The lift actuator of a tilling robot passes through the hull's rear wall. It is lowered in from above, so the wall has an opening 110 mm wide that runs up through its top edge. Close that opening against thrown soil and water, and carry the rubber bellows that seals the actuator.

Heights are from the opening's lower edge, widths from its middle. The wall's top is at 183 mm. M6 threads wait in the wall at ±65 mm, 5 and 155 mm high. The bellows snaps into a 100 mm hole in a 2 mm panel, and its cuff grips the tube 40 mm behind the wall. With the tiller set down, the tube's centre there is 69 mm high. At the wall, the 56 mm tube's centre moves between 52 and 67 mm.

From 177 mm upwards the body shell passes 4 mm behind the wall. We build 200 a year.

The bellows asks for a 2 mm panel, and the shell leaves 4 mm. A flat plate of 2 mm DC01, laser-cut and painted, suits both and needs no fold.

It is 154 mm wide, so it laps the wall by 22 mm on each side, where the four M6 screws sit. At the bottom it laps by 8 mm. Its top ends level with the wall, so the shell still passes with 2 mm to spare.

The 100 mm hole is centred 69 mm high, on the tube as it stands with the tiller set down, so the bellows rests straight in that position. When the tube swings to its lowest point its centre is 16 mm below the hole's. With the tube's radius of 28 mm that makes 44 of the 50 mm available, so about 6 mm is left for the folded rubber.

The screw holes are 6.6 mm, and the corners are rounded to 10 mm.

The part in CadQuery (millimetres):

```python
"""Actuator cover. x runs across from the opening's middle, and y is the height above the ground: the opening's lower edge is at y = 435. The plate lies on the wall at z = 0."""

import math
import cadquery as cq


def polar(r, degrees, centre=(0, 0)):
    return centre[0] + r * math.cos(math.radians(degrees)), centre[1] + r * math.sin(math.radians(degrees))


def corners(dx, dy, centre=(0, 0)):
    return [(centre[0] + a * dx / 2, centre[1] + b * dy / 2) for a, b in ((-1, -1), (1, -1), (1, 1), (-1, 1))]


CLEAR = {3: 3.4, 4: 4.5, 5: 5.5, 6: 6.6, 8: 9, 10: 11, 12: 13.5, 20: 21}  # ISO 273
HULL_Y = 600
FENDER_Z = 618
LIFT_AT = (790, 300)
CRANK = 210
CRANK_ANGLE = 90
RAM_FOOT = (320, 490)
RAM_WAY = 100
RAM_HEAD = polar(CRANK, CRANK_ANGLE, LIFT_AT)
BOOT_LENGTH = 40
BOOT_Z = RAM_FOOT[1] + (HULL_Y + BOOT_LENGTH - RAM_FOOT[0]) * (RAM_HEAD[1] - RAM_FOOT[1]) / (RAM_HEAD[0] - RAM_FOOT[0])
RAM_COVER_T, RAM_COVER_SCREWS = 2, corners(130, 150, (0, RAM_FOOT[1] + 25))

low = RAM_COVER_SCREWS[0][1] - 13
cover = (
    cq.Workplane("XY")
    .center(0, (FENDER_Z + low) / 2)
    .rect(154, FENDER_Z - low)
    .extrude(RAM_COVER_T)
    .edges("|Z")
    .fillet(10)
    .copyWorkplane(cq.Workplane("XY", origin=(0, 0, RAM_COVER_T)))
    .pushPoints([(0, BOOT_Z)])
    .hole(RAM_WAY)
    .pushPoints(RAM_COVER_SCREWS)
    .hole(CLEAR[6])
)

result = cover
```
